This plate aligns a motor-driven lower tip and a hinged arm's upper tip within 0.05 mm in a bench spectrophotometer, amid ethanol and dilute bleach; 3,000 a year. From its top, under the hinge, the hinge's 11x5 mm flanged bearings sit at x ±20.5, z 9, with a 27 mm hub between, and along y come a 3 mm fibre sleeve at -13, 8x5 mm magnets at (±8.4, -6.3), a 12.5 mm cuvette at 31 with its holder's M3 screws at (±12, 40) and a 30x3.4x1.4 mm light strip on either side, stuck on at x ±16.9 from z -9.7 to -6.3, the arm's 6 mm steel anvil at 55, a 6.1 mm Hall sensor at 65.5 with a 3.9 mm camera in front of it at z 4, looking along +y, and at 92 a 28x0.8 mm diaphragm, a 7x5 mm bush and the motor's 22 mm pilot, with the motor's M2.5 screws at (-11.5, 80.5) and (11.5, 103.5); the lower tip, which the motor carries, is pressed down with 30 N. Its seat is a cover at z -10 with 3.4 mm holes at (±10, -16) and (±13, 54), reached through a 37.6 mm wide slot in a 4 mm shelf and sealed by 1.5 mm foam.

Everything that sets the tips' alignment sits in one piece of 6061, milled from below, then from above. Being non-magnetic, it leaves the magnets and sensor undisturbed; bleach stains it and must be rinsed off.

The bearing seats are reamed in line at 10.99 mm, a light press on the 11 mm rings. If each bearing could shift by 0.01 mm in opposite directions, the upper tip would swing 0.02 × 92/41 = 0.045 mm, nearly the whole allowance.

A 37 mm wide keel passes through the shelf, and a 44 mm flange overlaps it. The flange's underside is 5 mm above the seat, so the foam is squeezed from 1.5 to 1 mm.

The magnets' pockets are cut from below and leave a 0.8 mm skin, so no spill enters there. The cuvette's window is 13.2 mm square, with 4 mm round reliefs that give its corners room and a cutter access. A hump 8 mm high houses sensor and camera beside the drop.

The part in FreeCAD (millimetres):

```python
"""Head plate."""

import FreeCAD as App
import Part
from FreeCAD import Vector

PLATE_T, KEEL_T, PLATE_W, KEEL_W, PLATE_REAR = 5, 10, 44, 37, -10
PLATE_EDGE, EDGE_FROM = 0.8, 13  # the rim's bevel, which ends before the ears
LED_L = 30
LED_X = 16.9
LED_NOTCH = 6
ARM_L = 92
PIVOT_Z = 9
EAR_X = 14
EAR_L = 18
ROUND = 8
BEARING_D = 10.99
STOP_Y, HUMP_Y, HUMP_L, HUMP_TOP, HUMP_H, HALL_Y, CAMERA_Z, FIBRE_Y = 55, 67, 12, 12, 8, 65.5, 4, -13
ANVIL_HOLE = 5.97
SLEEVE_HOLE = 2.9
HALL_HOLE = 6.2
HEEL_D = 8
HEEL_X = 8.4
HEEL_Y = -6.3
HEEL_SKIN = 0.8
HEAD_SCREWS = [(-10, -16), (10, -16), (-13, 54), (13, 54)]
DIAPHRAGM_D, DIAPHRAGM_T = 28, 0.8
MOTOR_SCREWS = [(-11.5, -11.5), (11.5, 11.5)]
BUSH_D = 7
POCKET = 12.8
POCKET_Y = 31
BLOCK_SCREWS = [(-12, 9), (12, 9)]
RELIEF_D = 4
RELIEF_AT = 5.4


def slot(w, y0, y1, z0, z1, x=0):
    """A slot along y, w across, with its end centres at y0 and y1."""
    r = w / 2
    a, b = Vector(x - r, y0, z0), Vector(x + r, y0, z0)
    c, d = Vector(x + r, y1, z0), Vector(x - r, y1, z0)
    outline = [
        Part.Arc(a, Vector(x, y0 - r, z0), b),
        Part.LineSegment(b, c),
        Part.Arc(c, Vector(x, y1 + r, z0), d),
        Part.LineSegment(d, a),
    ]
    return Part.Face(Part.Wire([e.toShape() for e in outline])).extrude(Vector(0, 0, z1 - z0))


def round_square(w, r, y, z):
    """The outline of a square with round corners, centred on x = 0."""
    c = w / 2 - r
    corners = [(c, c), (-c, c), (-c, -c), (c, -c)]
    arcs = [
        Part.makeCircle(r, Vector(cx, y + cy, z), Vector(0, 0, 1), 90 * i, 90 * i + 90)
        for i, (cx, cy) in enumerate(corners)
    ]
    edges = []
    for i, arc in enumerate(arcs):
        edges += [Part.makeLine(arcs[i - 1].Vertexes[-1].Point, arc.Vertexes[0].Point), arc]
    return Part.Wire(edges)


def holes(spots, d, z0, z1):
    """A round hole at each spot, d across, from z0 up to z1."""
    return [Part.makeCylinder(d / 2, z1 - z0, Vector(x, y, z0)) for x, y in spots]


RELIEFS = [(x, y) for x in (-RELIEF_AT, RELIEF_AT) for y in (-RELIEF_AT, RELIEF_AT)]
PLATE_TAPS = [(3, HEAD_SCREWS + [(x, y + POCKET_Y) for x, y in BLOCK_SCREWS]), (2.5, [(x, y + ARM_L) for x, y in MOTOR_SCREWS])]
TAP_DEPTH, PILOT_D, RECESS, WINDOW, HALL_TOP = 6.5, 22.05, 2.2, POCKET + 0.4, 6.5
HEEL_SPOTS = [(side * HEEL_X, HEEL_Y) for side in (-1, 1)]

# the plate, bevelled in front of EDGE_FROM and square behind it
plate = slot(PLATE_W, PLATE_REAR, ARM_L, -PLATE_T, 0)
behind = Part.makeBox(2 * PLATE_W, ARM_L, 4 * PLATE_T, Vector(-PLATE_W, EDGE_FROM - ARM_L, -2 * PLATE_T))
front = plate.cut(behind)
rim = [e for e in front.Edges if e.CenterOfMass.z > -0.01 and e.CenterOfMass.y > EDGE_FROM + 1]
front = front.makeChamfer(PLATE_EDGE, rim)
rear = plate.common(behind)
run_out = PLATE_EDGE - 0.1
for side in (-1, 1):
    rear = rear.cut(Part.makeCone(0.1, PLATE_EDGE, run_out, Vector(side * PLATE_W / 2, EDGE_FROM, -run_out)))

keel = slot(KEEL_W, PLATE_REAR, ARM_L, -KEEL_T, 0)

ears = []
ear_w, ear_top = PLATE_W / 2 - EAR_X, PIVOT_Z + EAR_L / 2
for x in (-PLATE_W / 2, EAR_X):
    ear = Part.makeBox(ear_w, EAR_L, ear_top, Vector(x, -EAR_L / 2, 0))
    crown = [e for e in ear.Edges if e.CenterOfMass.z > ear_top - 0.01 and e.BoundBox.XLength > 1]
    ears.append(ear.makeFillet(ROUND, crown))

flank = HUMP_TOP / 2 + HUMP_H
hump_points = [(-flank, 0), (flank, 0), (HUMP_TOP / 2, HUMP_H), (-HUMP_TOP / 2, HUMP_H), (-flank, 0)]
hump_outline = Part.makePolygon([Vector(x, HUMP_Y - HUMP_L / 2, z) for x, z in hump_points])
hump = Part.Face(hump_outline).extrude(Vector(0, HUMP_L, 0))

body = front.fuse(rear).removeSplitter()
body = body.multiFuse([keel, hump] + ears).removeSplitter()

drop = [(0, ARM_L)]
cuts = [
    slot(LED_NOTCH, POCKET_Y - LED_L / 2, POCKET_Y + LED_L / 2, -KEEL_T, -PLATE_T, side * (LED_X + LED_NOTCH / 2))
    for side in (-1, 1)
]  # room for the light strips
cuts.append(Part.makeCylinder(BEARING_D / 2, 2 * PLATE_W, Vector(-PLATE_W, 0, PIVOT_Z), Vector(1, 0, 0)))
cuts += holes([(0, HALL_Y)], HALL_HOLE, -KEEL_T, HALL_TOP)
cuts.append(Part.makeCylinder(4 / 2, HUMP_Y + HUMP_L / 2 - HALL_Y, Vector(0, HALL_Y, CAMERA_Z), Vector(0, 1, 0)))
cuts += holes(drop, DIAPHRAGM_D + 0.2, -DIAPHRAGM_T, 0)
cuts += holes(drop, DIAPHRAGM_D - 6, -RECESS, 0)
cuts += holes(drop, BUSH_D, -KEEL_T, 0)
cuts += holes(drop, PILOT_D, -KEEL_T, RECESS - KEEL_T)  # the motor's pilot
cuts.append(Part.makeBox(WINDOW, WINDOW, KEEL_T, Vector(-WINDOW / 2, POCKET_Y - WINDOW / 2, -KEEL_T)))
cuts += holes([(x, y + POCKET_Y) for x, y in RELIEFS], RELIEF_D, -KEEL_T, 0)
window_edge = [round_square(WINDOW + 1.6, 2.8, POCKET_Y, 0), round_square(WINDOW, 2.8 - 0.8, POCKET_Y, -0.8)]
cuts.append(Part.makeLoft(window_edge, True, True))
cuts += holes([(0, FIBRE_Y)], SLEEVE_HOLE, -KEEL_T, 0)
cuts += holes(HEEL_SPOTS, HEEL_D + 0.1, -KEEL_T, -HEEL_SKIN)
cuts += holes([(0, STOP_Y)], ANVIL_HOLE, -KEEL_T, 0)
for d, spots in PLATE_TAPS:
    cuts += holes(spots, d, -KEEL_T, TAP_DEPTH - KEEL_T)

for tool in cuts:
    body = body.cut(tool)

result = body.removeSplitter()
Part.show(result)
```
